Two of these rails, 400 a year, join the front and rear posts of a 1200 deep cabinet at the top of each side and carry the edge of its roof sheet. With x from the rear and y inward from the side, the posts fill the first and last 90 of the length; their liners present a face at y = 30 as far as x = 122 and from 1078, up to the roof's underside at 1990; the roof's M6 screws come at x = 200, 600 and 1000, y = 12; and a cross beam 25 wide, centred at x = 1022.5, butts on the inner face between heights 1900 and 1980 and brings 500 N down. On one side, two 80 wide uprights end under the rail at 1948, while the side panel reaches up to 1946.

An L section meets all the neighbours: a flat top for the roof and a web for liners and beam. It is laser-cut and folded from 3 mm S235, welded in, then powder-coated.

The length is 1020, post to post. The web's inner face lies at y = 30, so it laps 32 onto each liner for the weld. It is 42 high, from 1948, where the uprights meet it, to 1990. The top flange turns outward to y = 3.

The beam's 500 N acts near one end. Over the 956 between liners the moment is 26 N m, which puts about 20 MPa in the section.

Three 8.7 holes take M6 clinch nuts. They lie symmetrically, so one part turned round fits the other side. The web also has two 5.5 holes, at x = 140 and 292.

CAD program (CadQuery, mm):

```python
"""Roof side rail."""

import cadquery as cq

DEPTH = 1200
FRAME_T = 3
POST_L = 90
POST_W = 30
TOP_RAIL_Z = 1948
ROOF_Z = 1990
EAVE = 3
ROOF_SCREW_X, ROOF_SCREW_IN = (200, 600, 1000), 12
RAIL_HOLES_X, RAIL_HOLES_Z = (140, 292), 1965
CLEAR5 = 5.5
CLINCH6 = 8.7

# Sheet folded square along x
inner_y, inner_z = POST_W - FRAME_T, ROOF_Z - FRAME_T
rail = (
    cq.Workplane("YZ", origin=(POST_L, 0, 0))
    .polyline([
        (POST_W, TOP_RAIL_Z),
        (POST_W, ROOF_Z),
        (EAVE, ROOF_Z),
        (EAVE, inner_z),
        (inner_y, inner_z),
        (inner_y, TOP_RAIL_Z),
    ])
    .close()
    .extrude(DEPTH - 2 * POST_L)
)
rail = rail.edges("|X and >Y and >Z").fillet(2 * FRAME_T)
rail = rail.edges(cq.selectors.NearestToPointSelector((DEPTH / 2, inner_y, inner_z))).fillet(FRAME_T)

# Roof screws
rail = (
    rail.copyWorkplane(cq.Workplane("XY", origin=(0, 0, ROOF_Z)))
    .pushPoints([(x, ROOF_SCREW_IN) for x in ROOF_SCREW_X])
    .circle(CLINCH6 / 2)
    .cutBlind(-FRAME_T)
)

# Rail holes
rail = (
    rail.copyWorkplane(cq.Workplane("XZ", origin=(0, POST_W, 0)))
    .pushPoints([(x, RAIL_HOLES_Z) for x in RAIL_HOLES_X])
    .circle(CLEAR5 / 2)
    .cutBlind(FRAME_T)
)

result = rail
```
